- Fixed deck of a robot arm's turntable: holds the turning servo and carries the thrust bearing.
- Datum: the turning axis, which is also the servo's shaft.
- Posts above and below, joined by M3 studs through the deck, at four points on a 55.5 mm radius, 45° from the servo's length.
- Bearing race lying on top: bore 82, outside 105, 6 mm thick, steel.
- Servo let in from above, shaft up: case 40.4 × 20 mm, its middle 10 mm behind the shaft. Ears rest on top, on a thin shim, with four M3 screws at 49.5 × 10 mm about the case's middle.
- The servo's flat lead, 3.9 mm wide, leaves the case's front end below the deck, through a grommet 5 mm wide that stands out 2 mm. Its plug goes down through the window first. Bent down while the servo is lowered, the lead needs 8.5 mm beyond the case.
- Load: 8 N of weight, 20 N of bearing preload, 0.97 N m of tilting.
- Yearly need: 1,000.

This is a flat part with many openings, so I laser-cut it from 2 mm aluminium 5052 and anodise it black. At 120 mm across it keeps 2.9 mm of metal outside the post holes.

The servo's window is 0.5 mm longer and wider than the case. From its front end a slot 4.5 mm wide runs on to 18.7 mm from the axis, so the folded lead passes as the servo goes in. The slot starts 5.5 mm wide, for the grommet. The slot stays 1.1 mm clear of the two ear holes beside it.

Two lightening windows flank the servo. They stop at 46 mm radius, which leaves a 6.5 mm ring under the outer part of the race; the 6 mm steel race bridges the rest. Between them stays a bar 28 mm wide that carries the servo. The rim has eight holes, of which the posts use four.

The model, in CadQuery:

```python
"""Lower disc."""

import cadquery as cq

SHEET = 2  # the disc's thickness
M3_HOLE = 3.2
SERVO_L, SERVO_W = 40.4, 20
SERVO_SHAFT = 10  # output axis from the middle of the case
EAR_PITCH = (49.5, 10)
GROMMET_L = 2
GROMMET_W = 5
WINDOW_R = 3
DISC_D = 120
POST_CIRCLE_R, RIM_HOLES = 55.5, 8
DISC_WINDOW_PLAY = 0.5  # in all, so 0.25 on each side of the turning servo
LEAD_SLOT_L, LEAD_SLOT_W = 8.5, 4.5  # from the end of its case: the flat lead passes at a bend of three wires' radius
DISC_CUTOUT = (14, 46)  # two lightening windows under the bearing: nearest edge, radius


def corners(pitch, x=0):
    return [(x + i * pitch[0] / 2, j * pitch[1] / 2) for i in (-1, 1) for j in (-1, 1)]


EAR_HOLES = corners(EAR_PITCH, -SERVO_SHAFT)


def rounded_block(x, length, width, radius):
    return (
        cq.Workplane("XY")
        .center(x, 0)
        .rect(length, width)
        .extrude(SHEET)
        .edges("|Z")
        .fillet(radius)
    )


def servo_window():
    """Window, lead slot and ear holes for a standard servo"""
    case_end = SERVO_L / 2 - SERVO_SHAFT
    return (
        rounded_block(-SERVO_SHAFT, SERVO_L + DISC_WINDOW_PLAY, SERVO_W + DISC_WINDOW_PLAY, 1)
        .union(rounded_block(case_end, 2 * GROMMET_L + DISC_WINDOW_PLAY, GROMMET_W + DISC_WINDOW_PLAY, 0.4))
        .union(rounded_block(case_end, 2 * LEAD_SLOT_L, LEAD_SLOT_W, 1))
        .union(cq.Workplane("XY").pushPoints(EAR_HOLES).circle(M3_HOLE / 2).extrude(SHEET))
    )


SERVO_WINDOW = servo_window()

cutouts = (
    cq.Workplane("XY")
    .circle(DISC_CUTOUT[1])
    .extrude(SHEET)
    .cut(cq.Workplane("XY").rect(DISC_D, 2 * DISC_CUTOUT[0]).extrude(SHEET))
    .edges("|Z")
    .fillet(WINDOW_R)
)

disc = (
    cq.Workplane("XY")
    .circle(DISC_D / 2)
    .polarArray(POST_CIRCLE_R, 0, 360, RIM_HOLES)
    .circle(M3_HOLE / 2)
    .extrude(SHEET)
    .cut(SERVO_WINDOW)
    .cut(cutouts)
)

result = disc
```
